Installers tug on a solar panel's leads. Design the upper half of a strain relief that keeps an 80 N pull from reaching the joint inside the junction box.

Put the datum on the cable's axis at the box's outer wall, x outward. The cable's jacket is 5.7 mm in diameter. It lies in a half-round saddle of 5.5 mm bore that is part of the box, is moulded in flame-retardant PC, and opens slightly outward. The saddle's flat top is level with the axis, 19 mm wide and 11 mm long. Two dowels, 1.6 mm in diameter and 1.6 mm high, stand on it at x = 6, y = ±7.2 mm. Ridges at y = ±5.2 mm are there to be melted by ultrasound.

Outdoors for 25 years, -40 to 85 °C. One million a year.

Ultrasonic welding is surest with the same plastic on both sides, so the clamp is PC V0, injection moulded and parted at the cable's axis.

A flat foot, 10.75 x 19 x 1.6 mm, covers the saddle's top and leaves 0.25 mm to the box's wall. Its two holes of 1.85 mm drop over the dowels and place the clamp before the weld. The arch over the cable is 8.7 mm in diameter, which leaves about 1.5 mm of wall round the bore.

A plain bore would hold the jacket only by friction along its length. Three ribs, 1.2 mm wide at x = 3, 6 and 9 mm, stand about 0.7 mm into the bore. Between rib and saddle about 5 mm remain for the 5.7 mm jacket, a squeeze of 12 to 13%. Whether that and the weld hold 80 N after years of heat is to be tested.

The model, in FreeCAD:

```python
"""Cable clamp. Strain relief: its ribs squeeze the cable into the saddle, outside the box's wall."""

import math

import FreeCAD as App
import Part
from FreeCAD import Vector

WALL = 1.6
DRAFT = 1
CABLE_GRIP = 5.5
GRIP_H, GRIP_W, GRIP_X = 0.6, 1.2, (3, 6, 9)  # ribs in the clamp that squeeze it by 13%
NOSE_L, NOSE_W, NOSE_D = 11, 19, CABLE_GRIP + 2 * WALL
DOWEL_X, DOWEL_Y, DOWEL_D = 6, 7.2, 1.6
PLAY, FIT = 0.1, 0.25


def cable_way(length=NOSE_L, ribs=()):
    """The bore through the box's wall and on between saddle and clamp; x counts from the box's end."""
    depth = length + 2 * WALL
    radius = CABLE_GRIP / 2
    bore = Part.makeCone(radius, radius + depth * math.tan(math.radians(DRAFT / 2)), depth)
    bore.Placement = App.Placement(Vector(-2 * WALL, 0, 0), App.Rotation(Vector(0, 1, 0), 90))
    for x in ribs:
        start = x - GRIP_W / 2
        rib = Part.makeBox(GRIP_W, NOSE_D, NOSE_D, Vector(start, -NOSE_D / 2, 0))
        ellipse = Part.Ellipse(
            Vector(start, radius - PLAY, 0),
            Vector(start, 0, radius - GRIP_H),
            Vector(start, 0, 0),
        )
        opening = Part.Face(Part.Wire(ellipse.toShape())).extrude(Vector(GRIP_W, 0, 0))
        bore = bore.cut(rib.cut(opening))
    return bore


way = cable_way(ribs=GRIP_X)

plate = Part.makeBox(NOSE_L - FIT, NOSE_W, WALL, Vector(FIT, -NOSE_W / 2, 0))
corners = [e for e in plate.Edges if e.BoundBox.ZLength > WALL / 2]
plate = plate.makeFillet(WALL, corners)

left, top, right = Vector(FIT, -NOSE_D / 2, 0), Vector(FIT, 0, NOSE_D / 2), Vector(FIT, NOSE_D / 2, 0)
outline = Part.Wire([Part.Arc(left, top, right).toShape(), Part.LineSegment(right, left).toShape()])
arch = Part.Face(outline).extrude(Vector(NOSE_L - FIT, 0, 0))

clamp = plate.fuse(arch).removeSplitter().cut(way)
for y in (-DOWEL_Y, DOWEL_Y):
    clamp = clamp.cut(Part.makeCylinder((DOWEL_D + FIT) / 2, WALL, Vector(DOWEL_X, y, 0)))

result = clamp.removeSplitter()
Part.show(result)
```
